- Closes the front of a drone's electronics bay and takes light knocks.
- Datum: frame centre at mid-height of the bay; the nose points to -y.
- It slides in from the front between two plates 51 mm apart, whose front edges lie at y = -96 as far as x = -47 and 47; from there they curve forward, to y = -102 at x = -64 and 64.
- Both plates have M3 holes at y = -89, x = -52, 0 and 52, for screws 6 mm long through 1.5 mm of plate.
- The body behind has an opening 128.6 mm wide. Ledges at its two sides, about 3 mm wide, face forward at y = -85.2.
- It must come off for repairs again and again.
- Mass matters. 120 a year.

Sliding between fixed plates sets the height: 50.7 mm leaves 0.3 mm of play, and 0.7 mm chamfers at the rear lead it in. At 128 mm wide it has 0.3 mm on each side, and its rear edge meets the ledges, which line up the screw holes.

Powder-printed nylon suits a thin shell with bosses inside, and needs no mould. The wall is 1 mm and the back is open. Top and underside slope from the line of the plates' straight edges to a front face 34 mm high, 14 mm ahead of that line, with 7 mm corner radii.

Six bosses take brass inserts, so the screws can be undone often without wearing the nylon. Each boss runs forward as a buttress into the sloping wall, which ties it to the shell.

The part in CadQuery (millimetres):

```python
"""Nose cover."""

from math import sqrt
import cadquery as cq

BAY_H = 51                          # between the plates
M3_INSERT_D = 4                     # heat-set brass inserts
INSERT_HOLE = 5.6                   # depth for an insert 4 long
PLAY = 0.3                          # between printed faces that pass each other
PLATE_HALF = 96
ROW_AT, ROW_PITCH = 89, 52          # three screws along each side
BOSS_D = 7.6
NOSE_BOSS_H = 6.5
NOSE_W, NOSE_FRONT, NOSE_FACE_H, NOSE_R, NOSE_EDGE_R = 128, 110, 34, 7, 1.5
NOSE_H, NOSE_BACK = BAY_H - PLAY, ROW_AT - BOSS_D / 2
NOSE_WALL = 1
NOSE_LEAD_IN = 0.7
ROW = (-ROW_PITCH, 0, ROW_PITCH)
NOSE_SCREWS = [(x, -ROW_AT) for x in ROW]


def nose_form(inset):
    """The nose, centred on z = 0: a bar with sloping top and underside and round front corners."""
    back, slope = NOSE_BACK - inset, (NOSE_H - NOSE_FACE_H) / 2 / (NOSE_FRONT - PLATE_HALF)
    drop = inset * sqrt(1 + slope ** 2)
    side = [(-back, NOSE_H / 2 - inset), (-PLATE_HALF + (drop - inset) / slope, NOSE_H / 2 - inset), (-NOSE_FRONT + inset, NOSE_FACE_H / 2 + inset * slope - drop)]
    form = (
        cq.Workplane("YZ")
        .polyline(side + [(y, -z) for y, z in reversed(side)])
        .close()
        .extrude(NOSE_W, both=True)
    )
    if not inset:
        form = form.faces("<Y").edges("|X").fillet(NOSE_EDGE_R)
        form = form.faces(">Y").edges("|X").chamfer(NOSE_LEAD_IN)
    plan = (
        cq.Workplane("XY", origin=(0, -NOSE_FRONT + inset, 0))
        .box(NOSE_W - 2 * inset, NOSE_FRONT - inset - back, 2 * BAY_H, centered=(True, False, True))
        .faces("<Y").edges("|Z").fillet(NOSE_R - inset)
    )
    return form.intersect(plan)


outer, room = nose_form(0), nose_form(NOSE_WALL)

# Insert bosses, each on a buttress that runs forward to the sloping wall
for way in (1, -1):
    bosses = (
        cq.Workplane("XY", origin=(0, 0, way * NOSE_H / 2))
        .pushPoints(NOSE_SCREWS)
        .rect(BOSS_D, NOSE_FRONT)
        .extrude(-way * NOSE_BOSS_H)
    )
    room = room.cut(bosses)

nose = outer.cut(room)
for way in (1, -1):
    holes = (
        cq.Workplane("XY", origin=(0, 0, way * NOSE_H / 2))
        .pushPoints(NOSE_SCREWS)
        .circle(M3_INSERT_D / 2)
        .extrude(-way * INSERT_HOLE)
    )
    nose = nose.cut(holes)

result = nose
```
